- Protects the encoder batteries on a robot's base from knocks, oil mist and dust.
- Datum: the centre of the milled seat on the base. The robot's vertical axis is 199 mm away, along the short side.
- Inside: a 42 × 88 mm board, shifted 4 mm along the long side, its top 7.6 mm above the seat, with two AA-size cells in holders. A 19 mm grommet sits 49 mm from the datum on the long axis.
- Screws: four M4 threads, right through the 8 mm roof of the base's connector box, on 50 × 116 mm. A gasket 0.8 mm thick when squeezed lies between.
- The turret turns close by: its rim sweeps 165 mm radius from 28 mm above the seat, and a shelf passes over at 46.5 mm.
- 300 a year.

The turning turret sets the outside. The cover is 60 mm wide, which leaves 4 mm to the rim, and 41 mm high. On its gasket it reaches 41.8 mm, so the shelf passes 4.7 mm above. It is 126 mm long to take the board and the grommet.

A mould for plastic would not pay at 300 a year, and the cover must stand knocks, so it is sand-cast in A356, faced, drilled and painted. The foundry asks for a 4 mm wall and 1.5° of draft. Inside, about 30 mm stays free above the board.

The screws stand in bosses within the corners. Straight sides would miss the 1.5° of draft and tear the sand, so the bosses widen from 16 mm at the joint face to 18 mm under the crown; the board still clears them by over 2 mm. Each corner is cut down to 26 mm, so that the heads sit below the top and an M4 × 35 screw reaches the full 8 mm of thread. The joint face is milled flat for the gasket.

CAD program (FreeCAD, mm):

```python
"""Battery cover. Its joint face is z = 0, which lies 0.8 mm above the seat, on the gasket; x runs along the short side, away from the robot's axis."""

import math
import FreeCAD as App
import Part
from FreeCAD import Vector

STOCK = 2.5
CLEAR = {3: 3.4, 4: 4.5, 5: 5.5, 6: 6.6, 8: 9, 10: 11}
UP = Vector(0, 0, 1)


def corners_of(long, wide, at=(0, 0)):
    return [(at[0] + i * long / 2, at[1] + j * wide / 2) for i, j in ((1, 1), (-1, 1), (-1, -1), (1, -1))]


def oblong(z, long, wide, corner, at=(0, 0)):
    """A rectangle with round corners."""
    centres = corners_of(long - 2 * corner, wide - 2 * corner, at)
    arcs = [Part.makeCircle(corner, Vector(x, y, z), UP, 90 * i, 90 * (i + 1))
            for i, (x, y) in enumerate(centres)]
    edges = []
    for arc, following in zip(arcs, arcs[1:] + arcs[:1]):
        edges += [arc, Part.makeLine(arc.Vertexes[-1].Point, following.Vertexes[0].Point)]
    return Part.Wire(edges)


BATTERY_BOX = (60, 126, 41)
BATTERY_HOLES = corners_of(50, 116)

COVER_WALL = 4
HIGH_FOOT = 26


def cup(long, wide, corner, deep, taper, edge):
    """A drafted block with a rounded crown, from the cast joint face up."""
    inset = (deep + STOCK) * math.tan(math.radians(taper))
    block = Part.makeLoft([oblong(-STOCK, long, wide, corner),
                           oblong(deep, long - 2 * inset, wide - 2 * inset, corner - inset)], True, True)
    crown = [e for e in block.Edges if e.CenterOfMass.z > deep - 0.01]
    return block.makeFillet(edge, crown)


def battery_cover_blank():
    long, wide, deep = BATTERY_BOX
    room = cup(long - 2 * COVER_WALL, wide - 2 * COVER_WALL, 5, deep - COVER_WALL, 1.5, 3)
    for x, y in BATTERY_HOLES:
        # widens toward the crown, to leave the sand
        post = Part.makeCone(8, 8 + deep * math.tan(math.radians(1.5)), deep, Vector(x, y, -STOCK))
        room = room.cut(post)
    return cup(long, wide, 5, deep, 1.5, 2).cut(room)


long, wide, deep = BATTERY_BOX
result = battery_cover_blank()
result = result.cut(Part.makeBox(long + 4, wide + 4, STOCK + 2,
                                 Vector(-(long + 4) / 2, -(wide + 4) / 2, -STOCK - 2)))
for at in corners_of(long + 2, wide + 2):
    pocket = Part.Face(oblong(HIGH_FOOT, 20, 20, 4, at))
    result = result.cut(pocket.extrude(Vector(0, 0, deep - HIGH_FOOT + STOCK)))
for x, y in BATTERY_HOLES:
    result = result.cut(Part.makeCylinder(CLEAR[4] / 2, deep + STOCK, Vector(x, y, -STOCK)))

Part.show(result)
```
